To report whether a magnetic gripper is on or off, a steel target has to swing with the actuator's shaft from one inductive sensor to another. Heights are from the shoulder of the shaft's square, which is 18.9 mm across flats and 22 mm long: the two 8 mm sensors look down from z = 23, at radius 20 mm on opposite sides (0° and 180°), and no metal but the target may come within 5 mm in front of their faces. The target is an M6 hexagon screw with a head 10 mm across flats and 4 mm high; from off, where two flats of the square face the sensors, the shaft turns 190° anticlockwise (seen from above) in 0.5 s or more, in a cavity 54 mm wide at up to 150 °C. Build quantity is 150 a year.

The sensors must see the screw and not its carrier, so the collar is aluminium 6061-T6, to which they respond less than to steel. Its height is 18 mm: the top stays 5 mm below their faces, and the 4 mm head comes to 1 mm.

The swing is 10° more than the angle between the sensors. I split the error by tapping the M6 hole at 175°. At one end the target stands 5° before a sensor, at the other 5° past the second, which is 1.7 mm off centre each time.

A diameter of 52 mm supports the head to within 0.3 mm of its outer corner and clears the cavity by 1 mm.

The piece is turned, and its 19 mm square broached right through. The 21 mm bevel below breaks only the middle 9 mm of each side, so it doesn't lead the collar on: with 0.05 mm of play a side, the collar has to be lined up by hand. An M5 set screw from the side takes up the play on the square.

The square also lets the collar on half a turn round, which would swap the two signals and report a gripper that is off as on. So it must be fitted with the gripper off and the M6 hole at the 180° sensor, and both signals checked before the first lift, against a piece of steel under the gripper: while the steel comes away freely only the 180° sensor may signal, and while it is held only the 0° one.

The part in FreeCAD (millimetres):

```python
"""Target collar. Sits on the shaft's square. The solid head of the steel screw in its top passes 1 mm under the off or the on sensor."""

import math
import FreeCAD as App
import Part
from FreeCAD import Vector

LEAD = 0.5  # lead-in chamfers
OVER_CENTRE = 10  # degrees by which the shaft's swing exceeds the 180 between the sensors
SQUARE_AF = 19
SENSOR_R = 20
COLLAR_D, COLLAR_H, COLLAR_MOUTH_D = 52, 18, 21
TARGET_ANGLE = 180 - OVER_CENTRE / 2  # the target's head covers nearly all of a sensor's face at each end of the swing
TARGET_AT = (SENSOR_R * math.cos(math.radians(TARGET_ANGLE)), SENSOR_R * math.sin(math.radians(TARGET_ANGLE)))

collar = Part.makeCylinder(COLLAR_D / 2, COLLAR_H)
collar = collar.makeChamfer(LEAD, [e for e in collar.Edges if isinstance(e.Curve, Part.Circle)])

square = Part.makeBox(SQUARE_AF, SQUARE_AF, COLLAR_H, Vector(-SQUARE_AF / 2, -SQUARE_AF / 2, 0))
collar = collar.cut(square)

# The cone's seam lies in a corner of the square, clear of the lead-in faces
mouth = Part.makeCone(COLLAR_MOUTH_D / 2, (SQUARE_AF - 1) / 2, (COLLAR_MOUTH_D - SQUARE_AF + 1) / 2)
mouth.rotate(Vector(0, 0, 0), Vector(0, 0, 1), 45)
collar = collar.cut(mouth)

target_hole = Part.makeCylinder(6 / 2, COLLAR_H, Vector(*TARGET_AT, 0))
collar = collar.cut(target_hole)

side_hole = Part.makeCylinder(5 / 2, COLLAR_D, Vector(0, 0, COLLAR_H / 2), Vector(1, 0, 0))
collar = collar.cut(side_hole)

result = collar.removeSplitter()
Part.show(result)
```
